The standby source's shaft in a transfer switch must show its position at the front and work two microswitches. One part on the shaft does both. Datum: the shaft's axis and the frame plate beside it.
- Shaft: 10 mm square with corners of 2 mm radius, upright when closed. Opening turns its underside 33° rearward; closing overruns by up to 3.5°.
- Window: 9.5 mm wide, centred 8.4 mm from the plate; 5.6 mm high, centred 10.5 mm below the axis. It shows one field closed, another open.
- The cover's inner face is 15.5 mm in front of the axis.
- Switch levers: hinged 20 mm behind and 14.7 mm below, 16 mm long, with round tips of 2.6 mm. They lie 1.3 to 5.1 and 8 to 11.7 mm from the plate. Pressed, the tips' centres are 14.7 mm from the axis. They stay so for the first 5° of opening, until the contacts part, and are free when open.
- A crank with a 17 mm hub fills 1 to 4 mm from the plate; the housings start at 15 mm. When closed, the crank's arm, with an end of 11 mm, runs to a pin 18 mm from the axis, rearward and 15° down. Its 8 mm lobe stands 10.5 mm from the axis, forward and 16.5° up.
- An 8 mm post runs from the plate to the housings, 8 mm in front of the axis and 20.5 mm below it.
- 10,000 a year.

Indicator and cam belong on one piece, so that the window and the switches cannot disagree. It is injection moulded in flame-retardant PA6, which is light and tough enough to be pressed onto the shaft.

Two flat fields face the window in turn. They lie up to 17.3 mm from the axis, but the cover is only 15.5 mm away in front, so the outline draws in to 15 and then 14 mm where it swings past. The corner at 17.3 mm passes the post with 0.7 mm to spare.

Both fields leave the mould blank and in one colour, and unprinted the window would look the same closed and open. So each piece is pad printed after moulding, in black two-component ink on light grey PA6: ON in the middle of the field between the corners at 17.3 and 17 mm, and OFF on the next field, 4 mm from the edge they share. The first 2.3 mm of that field are hidden when open, and 0.8 mm of it shows when closed. The words are 3 mm high and at most 8 mm wide, centred 8.4 mm from the plate, which keeps them in the window and off the step where the lip begins.

The cam's dwell has a radius of 13.4 mm. With the levers' 1.3 mm tip radius, that makes the 14.7 mm required. It runs on beyond the closed position, so a contact that has not parted still reads closed.

The body is 10.6 mm long and sits beside the crank. Lips 3.6 mm long carry the cam and the fields on over the crank, to reach the inner lever and fill the window.

The bore grips the square by 0.04 mm on a 3 mm land only, which limits the pressing force. PA6 grows by about 0.5% as it takes up moisture, 0.05 mm on this bore, so the grip fades in service. The part still turns with the square, and crank and housings keep it in place with 0.4 mm of play. Pockets from one side leave a 2 mm floor.

The model, in CadQuery:

```python
"""Lower flag, drawn in its closed position.

The x axis is the shaft's and points away from the frame plate, whose face lies at x = -9.4; y points rearward, z up.
"""

import cadquery as cq
from math import atan2, cos, degrees, radians, sin

DRAFT = 0.5
WALL = 2
ROOT = 0.5
BLEND = 0.6
HUB_PRESS, HUB_LAND, HUB_MOUTH = 0.04, 3, 0.25  # the flags grip the square on a short land
SHAFT_SQUARE = 10
SHAFT_CORNER = 2
HUB = 16
FLAG_LONG = 10.6
CAM = 13.4
CAM_LIP = 10.7
CAM_EDGES, CAM_CORING = [(15, 62), (15, 77), (8.4, 108)], (9.6, 78, 2)  # it lets the switches go only when the contacts have parted
FLAG_FIELDS = [(8, 120), (17.3, 128), (17, 150), (15, 180), (14, 190)]  # radius and angle of each edge; ON is printed midway between the second and the third, OFF between the third and the fourth, 4 mm from the third
FLAG_LIP = (3.6, 1.2)  # long and thick: it carries the fields on over the crank
FLAG_CORING = [(15.2, 133), (15.2, 148), (13.2, 178), (7.4, 176), (8.3, 148), (8.6, 136)]


def polar(centre, radius, angle):
    return centre[0] + radius * cos(radians(angle)), centre[1] + radius * sin(radians(angle))


def heading(a, b):
    return degrees(atan2(b[1] - a[1], b[0] - a[0]))


ORIGIN = (0, 0)


def outline(*corners):
    """A polygon; a third number rounds that corner."""
    points = [cq.Vector(c[0], c[1], 0) for c in corners]
    sketch = cq.Sketch().face(cq.Wire.makePolygon(points, close=True))
    for a, b, radius in (c for c in corners if len(c) == 3):
        sketch = sketch.reset().vertices(cq.selectors.NearestToPointSelector((a, b, 0))).fillet(radius)
    return sketch.reset()


def shaft_section(play=0):
    """Drawn square bar with round corners."""
    side = SHAFT_SQUARE + play
    return cq.Sketch().rect(side, side).vertices().fillet(SHAFT_CORNER + play / 2).reset()


def bent(path, thick, radius):
    """The section of a strip that is bent along a centre line, with this inner radius."""
    ways = [heading(a, b) for a, b in zip(path, path[1:])]
    edges = {1: [], -1: []}
    for point, before, after in zip(path, ways[:1] + ways, ways + ways[-1:]):
        turn = (after - before + 180) % 360 - 180
        for side, edge in edges.items():
            corner = polar(point, thick / 2 / cos(radians(turn / 2)), before + turn / 2 + side * 90)
            edge.append((*corner, radius + thick * (side * turn < 0)) if turn else corner)
    return outline(*edges[-1], *reversed(edges[1]))


def make_flag():
    """A hub with a sector that has one field for ON and one for OFF, and the cam for two microswitches."""
    half, (lip_long, lip_thick), (core_radius, core_angle, core) = FLAG_LONG / 2, FLAG_LIP, CAM_CORING
    back = cq.Workplane("YZ", origin=(-half, 0, 0))
    front = cq.Workplane("YZ", origin=(half, 0, 0))

    fields = outline(ORIGIN, *[polar(ORIGIN, r, a) for r, a in FLAG_FIELDS])
    cam = (
        outline(ORIGIN, *[polar(ORIGIN, r, a) for r, a in CAM_EDGES])
        .circle(CAM, mode="i")
        .vertices(cq.selectors.BoxSelector((1, 11, -1), (7, 14, 1)))
        .fillet(2 * ROOT)
        .reset()
    )
    cam_lip = (
        cam.copy()
        .circle(CAM_LIP, mode="s")
        .vertices(cq.selectors.BoxSelector((-1, 9, -1), (5.4, 10.8, 1)))
        .fillet(ROOT)
        .reset()
    )
    flag_lip = bent(
        [polar(ORIGIN, r - lip_thick / 2 - 0.1, a) for r, a in FLAG_FIELDS[1:-1]], lip_thick, 2 * ROOT
    )

    # hub, fields and cam, with round roots where the walls meet the hub
    body = (
        back.circle((HUB + 1) / 2)
        .extrude(FLAG_LONG, taper=DRAFT)
        .union(back.placeSketch(fields).extrude(FLAG_LONG, taper=DRAFT))
        .union(back.placeSketch(cam).extrude(FLAG_LONG, taper=DRAFT))
        .edges(cq.selectors.BoxSelector((-1, -9, -2), (1, 5, 9)))
        .fillet(2 * ROOT)
    )

    for lip in (cam_lip, flag_lip):
        body = body.union(back.placeSketch(lip).extrude(-lip_long, taper=DRAFT))

    coring = outline(*[(*polar(ORIGIN, r, a), 2 * ROOT) for r, a in FLAG_CORING])
    for pocket in (
        front.placeSketch(coring).extrude(WALL - FLAG_LONG, taper=DRAFT),
        front.moveTo(*polar(ORIGIN, core_radius, core_angle))
        .circle(core / 2)
        .extrude(WALL - FLAG_LONG, taper=DRAFT),
    ):
        body = body.cut(pocket.faces("<X").edges().fillet(BLEND))

    # square for the shaft
    body = body.cut(front.placeSketch(shaft_section(HUB_MOUTH)).extrude(HUB_LAND - FLAG_LONG, taper=DRAFT))
    return body.cut(front.placeSketch(shaft_section(-HUB_PRESS)).extrude(-FLAG_LONG))


result = make_flag().mirror("XY")
```
